A laser head is aimed by two stainless steel fine screws, M6 x 0.25, and each needs a threaded guide in an aluminium wall, 13 mm thick for one screw and 12.5 mm for the other, with a 9 mm hole square to its outer face. A spring keeps the screw pushing outward on the guide with at most 35 N, while the user turns it up to 12 turns either way by finger; at the inner end of its travel the screw's 13 mm collar must come to rest 1 mm outside that face, where a circle of 14 mm is free. The guide works with a trace of grease in clean rooms at 15 to 30 °C, must not let the screw seize or wear loose, and is needed 300 times a year.

Thread this fine would soon wear if it were cut straight into the aluminium wall, so the screw gets its own bush. Phosphor bronze runs well against stainless steel with little grease, and is turned from bar.

The thread runs through the full 13 mm. That is about 50 turns of thread, so 35 N averages under 1 N each.

The body is 8.95 mm across, which leaves 0.05 mm in the hole for adhesive. The screw pushes the bush outward, lifting its flange off the wall, so the glue carries the load: 35 / (π x 8.95 x 12) = 0.10 MPa. At 12 mm long, the body stays 0.5 mm inside the thinner wall.

The flange is 11 mm across and 1 mm thick. It sets the bush's depth in the hole and gives the screw's collar its stop at the right height. A small countersink leads the screw in, and a 0.3 mm chamfer leads the bush into its hole.

CAD program (build123d, mm):

```python
"""Bush."""

from build123d import *

BREAK = 0.3
BOND = 0.05  # glue line; in a close bore, the whole play
FINE_D = 6
BUSH_D = 9
BUSH_L = 12
FLANGE_D = 11
FLANGE_T = 1
UP = (Align.CENTER, Align.CENTER, Align.MIN)
DOWN = (Align.CENTER, Align.CENTER, Align.MAX)

with BuildPart() as bush:
    Cylinder((BUSH_D - BOND) / 2, BUSH_L, align=DOWN)
    chamfer(bush.edges().sort_by(Axis.Z)[0], BREAK)
    Cylinder(FLANGE_D / 2, FLANGE_T, align=UP)
    with Locations((0, 0, FLANGE_T)):
        CounterSinkHole(FINE_D / 2, FINE_D / 2 + BREAK, counter_sink_angle=90)

result = bush.part
```
